The fixed rear part of an ice maker's top covers the ice chamber and carries the lid, which weighs under 1 kg, swings up 110° and must rest open against this part. Measured from the tank's flat rim and the cover's front edge, the lid turns on two 9 mm pivots, 22 mm up and 13 mm back, which end 80 mm either side of the middle and flank a lid tongue 143 mm wide; the rim is 294.8 mm wide and 160.4 mm deep here, with holes at (±132, 20) and (±70, 147), and an inner liner, 2.5 mm thick, with holes at (±88, 16) and over the rim's rear pair, rises to 27 mm and holds the pivots up on saddles. The lid is 28 mm thick and, when shut, slopes down forward at 17° from the cover's front edge at the rim; its tongue reaches 29 mm back, and a 2 mm silicone ring round each pivot rubs between the tongue and the cover. The cover is in full view, gets wiped and splashed, and can't be painted; yearly need: 100,000.

A visible, unpainted shell with bosses inside suits ABS, coloured through and moulded in a polished tool with a fine matt texture on the crown. It parts at its lower edge, and the gate is at the back.

The crown is 34 mm above the rim at the middle, which clears the liner under a 2.2 mm wall. The top bows gently and has 15 mm shoulders.

A notch takes the lid's tongue. Only a land at each end of its rear face touches the open lid, over the tongue's stiff side walls; between them the face stands back 1 mm. The pivots enter from below through slots, so they need no loose pins. The open lid levers on them, and a wall outside and another ahead of each pivot box it in.

Six bosses take screws from below, so none shows: four through the rim and two through the liner alone. They meet the crown with walls of 2.4 mm, thicker than the shell, where some 1.3 mm is the usual limit under a face in full view, so without relief sink marks would show. The pivots' walls, 1.7 and 1.9 mm thick at the crown, are over that limit too. So a groove 0.7 mm deep runs in the crown's underside round each boss and along both sides of these walls, and the screw holes go as deep, which leaves the crown 1.5 mm thick there. The largest circle that fits in the section where a boss's wall meets the crown shrinks from 2.9 to 2.5 mm; a 1.3 mm wall without grooves would give 2.4 mm. The texture hides what is left.

CAD program (FreeCAD, mm):

```python
"""Rear cover. z = 0 is the worktop, so the tank's rim lies at RIM_Z; y = 0 is the cover's front edge."""

import FreeCAD as App
import Part
from FreeCAD import Vector
from math import cos, radians, sin, tan

HALF = 145
BACK = 158
BACK_R = 5.6
RIM_Z = 331
SLOPE = 17
PROUD = 2.4
SHELL = 2.2
DRAFT = 0.6
PILOT = 2.7
BOSS = 7
GROOVE, GROOVE_W = 0.7, 2  # depth and width of the crown's relief against sink marks
CHAMBER = 110
CROWN_Z, CROWN_DROP, SHOULDER_R, EDGE_R = 365, 7, 15, 4
HINGE, PIVOT_D, PIVOT_END, OPEN = (13, 353), 9, 80, 110
LID_T = 28
TONGUE = 71.5
STOP_LAND = 6
COVER_SCREWS = [(-132, 20), (132, 20), (-70, 147), (70, 147)]
LINER_SCREWS = [(-88, 16), (88, 16)]
LINER_T = 2.5
SLOPE_NORMAL = Vector(0, -sin(radians(SLOPE)), cos(radians(SLOPE)))
LID_BACK = LID_T - Vector(0, HINGE[0], HINGE[1] - RIM_Z).dot(SLOPE_NORMAL)  # from the pivot to the lid's top face


def lean(height, angle=DRAFT):
    return abs(height) * tan(radians(angle))


def peg(at, d, length, draft=DRAFT):
    """An upright pin of diameter d at its root, narrowing along its way."""
    return Part.makeCone(d / 2, d / 2 - lean(length, draft), length, Vector(*at))


def tub(x0, x1, y0, y1, z0, z1, draft=1):
    """A block that narrows from z0 to z1."""
    x0, x1 = min(x0, x1), max(x0, x1)
    sections = []
    for z, n in ((z0, 0), (z1, lean(z1 - z0, draft))):
        corners = [(x0 + n, y0 + n), (x1 - n, y0 + n), (x1 - n, y1 - n), (x0 + n, y1 - n), (x0 + n, y0 + n)]
        sections.append(Part.makePolygon([Vector(x, y, z) for x, y in corners]))
    return Part.makeLoft(sections, True, True)


def cover_body(inset):
    half, top, low = HALF + PROUD - inset, CROWN_Z - inset, RIM_Z - 10
    left, right = Vector(-half + 0.4, 0, top - CROWN_DROP), Vector(half - 0.4, 0, top - CROWN_DROP)
    low_left, low_right = Vector(-half - 0.15, 0, low), Vector(half + 0.15, 0, low)
    section = Part.Wire([
        Part.LineSegment(left, low_left).toShape(),
        Part.LineSegment(low_left, low_right).toShape(),
        Part.LineSegment(low_right, right).toShape(),
        Part.Arc(right, Vector(0, 0, top), left).toShape(),
    ])
    body = Part.Face(section).extrude(Vector(0, 200, 0))
    shoulders = [e for e in body.Edges if abs(e.CenterOfMass.z - left.z) < 0.01]
    body = body.makeFillet(SHOULDER_R - inset, shoulders)
    body = body.common(tub(-200, 200, inset - lean(10, 1), BACK + PROUD - inset + lean(10, 1), low, 380))
    for outermost, radius in ((max, BACK_R + PROUD - inset), (min, EDGE_R - inset)):
        face = outermost(body.Faces, key=lambda f: f.CenterOfMass.y)
        body = body.makeFillet(radius, [e for e in face.Edges if e.CenterOfMass.z > low + 0.01])
    below = Part.makeBox(500, 500, 50, Vector(-250, -250, RIM_Z - 50))
    return body.cut(below)


def notch(grow):
    """Room for the lid's tongue. A land at each end of its back face stops the open lid, over the tongue's side walls."""
    turn = App.Rotation(Vector(1, 0, 0), 90 + SLOPE - OPEN)
    way = turn.multVec(Vector(0, 1, 0))
    rooms = []
    for half, relief in ((TONGUE + 1.5, 0), (TONGUE - STOP_LAND, 1)):
        stop = Vector(0, *HINGE) + way * (LID_BACK + relief + grow)
        behind = Part.makeBox(400, 200, 400, Vector(-200, 0, -200))
        behind.Placement = App.Placement(stop, turn)
        rooms.append(tub(-half - grow, half + grow, -60, 60, RIM_Z + 40, RIM_Z - 5).cut(behind))
    return rooms[0].fuse(rooms[1])


def cover_gaps():
    """The way for the tongue's tail, and the slots of its pivots."""
    r = PIVOT_D / 2 + 0.2
    outline = Part.makePolygon([
        Vector(-PIVOT_END, HINGE[0] - r - 1, RIM_Z - 1),
        Vector(-PIVOT_END, HINGE[0] + r + 1, RIM_Z - 1),
        Vector(-PIVOT_END, HINGE[0] + r, HINGE[1]),
        Vector(-PIVOT_END, HINGE[0] - r, HINGE[1]),
        Vector(-PIVOT_END, HINGE[0] - r - 1, RIM_Z - 1),
    ])
    slot = Part.Face(outline).extrude(Vector(2 * PIVOT_END, 0, 0))
    pivot = Part.makeCylinder(r, 2 * PIVOT_END, Vector(-PIVOT_END, *HINGE), Vector(1, 0, 0))
    return [tub(-TONGUE - 0.7, TONGUE + 0.7, 10, 40, RIM_Z, HINGE[1] + 3), slot, pivot]


bosses = [(x, y, RIM_Z + LINER_T * (abs(x) < CHAMBER)) for x, y in COVER_SCREWS + LINER_SCREWS]
walls = [  # beyond and ahead of each pivot, to box it in against the open lid's leverage
    (PIVOT_END + 0.3, PIVOT_END + 2.1, 1, HINGE[0] + 22),
    (TONGUE + 2.5, PIVOT_END + 1, HINGE[0] - 6.5, HINGE[0] - 4.5),
]
low = HINGE[1] - 10  # lower edge of these walls
within = cover_body(1)
inside = cover_body(SHELL)
relieved = cover_body(SHELL - GROOVE)  # up to the grooves' floor

# pockets in the crown's underside; the bosses and walls then fill their middles
pockets = [peg((x, y, low), BOSS + 2 * GROOVE_W, 30) for x, y, _ in bosses]
for s in (-1, 1):
    for x0, x1, y0, y1 in walls:
        front = max(y0 - GROOVE_W, SHELL + 1)  # clear of the cover's front wall
        pockets.append(tub(s * (x0 - GROOVE_W), s * (x1 + GROOVE_W), front, y1 + GROOVE_W, low, CROWN_Z, DRAFT))
grooves = pockets[0]
for pocket in pockets[1:]:
    grooves = grooves.fuse(pocket)
hollow = inside.fuse(grooves.common(relieved))

part = cover_body(0).cut(notch(0)).cut(hollow.cut(notch(SHELL)))
for s in (-1, 1):
    for x0, x1, y0, y1 in walls:
        part = part.fuse(tub(s * x0, s * x1, y0, y1, CROWN_Z, low, DRAFT).common(within))
for gap in cover_gaps():
    part = part.cut(gap)
for at in bosses:
    part = part.fuse(peg(at, BOSS - 0.4, 40, -DRAFT).common(within))
for at in bosses:
    part = part.cut(peg(at, PILOT + 0.2, 40).common(relieved))  # as deep as the grooves

result = part.removeSplitter()
Part.show(result)
```
